Under both edges of a pallet fork's tapered tip plate there is a stiffener that leads the tip's load back into the fork's side walls. From the end of the fork's blade, the tip plate narrows from 180 to 120 mm over 204 mm, with front corners of 8 mm radius. The blade's side walls are 6 mm thick, flush with its 180 mm width, and reach 54 mm below the tip plate's underside.

The pallet loads each edge with about 3.2 N per mm. With the fork down, a fixed wheel carrier stands inside the tip, up to 67 mm from the fork's middle and 16 mm ahead of the blade's end. A sensor 42 mm wide hangs further forward in the middle. Knocks are common. 800 a year.

Bending falls to nothing at the fork's point, so the stiffener can taper with it. It is a flat wedge, laser-cut from 6 mm S355 like the side wall it meets, and welded to the tip plate and the blade.

At the blade it is 54 mm deep, so the wall runs on without a step. There the load gives 3.2 N/mm × 204² / 2 = 67 N·m, and the wedge alone bears that at 23 MPa. At the front 5 mm of depth remains, which keeps the fork's nose thin where it enters a pallet.

It stands at 8.4° to the fork to follow the plate's edge, and still passes the wheel carrier by some 14 mm. Its length of 198 mm ends it about 8 mm short of the front, behind the rounded corner. The wedge is flat and symmetrical through its thickness, so one shape serves left and right.

The part in build123d (millimetres):

```python
"""Tip side."""

from functools import cache
from build123d import *

FORK_H = 60
FORK_T = 6
TIP_L = 204


def outline(corners, plane=Plane.XY):
    """A sketch through corners (u, v) or (u, v, radius)."""
    with BuildSketch(plane) as sketch:
        Polygon(*[c[:2] for c in corners], align=None)
        for u, v, *radius in corners:
            if radius:
                fillet(sketch.vertices().sort_by_distance((u, v, 0))[0], radius[0])
    return sketch.sketch


def plate(corners, thickness, plane=Plane.XY, mode=Mode.ADD):
    extrude(outline(corners, plane), thickness, dir=plane.z_dir, mode=mode)


@cache
def make_tip_side():
    with BuildPart() as p:
        plate([(0, 0), (0, FORK_T - FORK_H), (TIP_L - 6, -5), (TIP_L - 6, 0)], FORK_T, Plane.YZ.offset(-FORK_T / 2))
    return p.part


result = make_tip_side()
```
